A rubber flap hangs behind the grass discharge of a mower deck and stops stones. Something must hold its upper edge evenly against the steel chute.

- The chute's rear face is 306 mm wide. It has three M6 threads in a level row, one in the middle and one 120 mm to each side.
- The discharge opening begins 22 mm below that row; the chute's face ends 17 mm above it.
- The flap is 5 mm thick and as wide as the chute. Spacers round the screws limit its squeeze to 0.5 mm.
- The flap must swing freely over the opening.
- Wet clippings and flying grit; the flap is a wearing part and gets replaced.
- 300 needed a year.

The rubber must be pressed along its whole width, not just at three screws. A flat steel strip, 306 × 30 × 3 mm, spreads the clamping. Its stiffness rises with the cube of thickness, so 3 mm bends an eighth as much between the screws as 1.5 mm would.

It reaches 15 mm above and below the screws. That keeps it on the chute's face and ends it 7 mm above the opening, so the flap bends below the strip and is free to swing.

The strip is laser-cut from S235, with three 6.6 mm holes at 120 mm pitch and 5 mm corner radii, then zinc-plated. It has no folds or threads, so it comes off with the three screws when the flap is changed.

The model, in OpenSCAD:

```openscad
// Flap strip, drawn lying flat: x points up the chute, y across it. The origin is at the middle hole, on the face that presses the flap.

$fn = 96;

DECK_T = 3;
CHUTE_Y = 150;
FLAP_W = 2 * (CHUTE_Y + DECK_T);
STRIP_T = 3;
FLAP_SCREW_YS = [-120, 0, 120];
FLAP_TOP = 15;
FLAP_CORNER = 5;

hole = 6.6;  // ISO 273 clearance hole for M6
eps = 0.1;

module outline() {
    offset(r = FLAP_CORNER)
        offset(delta = -FLAP_CORNER)
            square([2 * FLAP_TOP, FLAP_W], center = true);
}

difference() {
    linear_extrude(STRIP_T)
        outline();

    for (y = FLAP_SCREW_YS)
        translate([0, y, -eps])
            cylinder(d = hole, h = STRIP_T + 2 * eps);
}
```
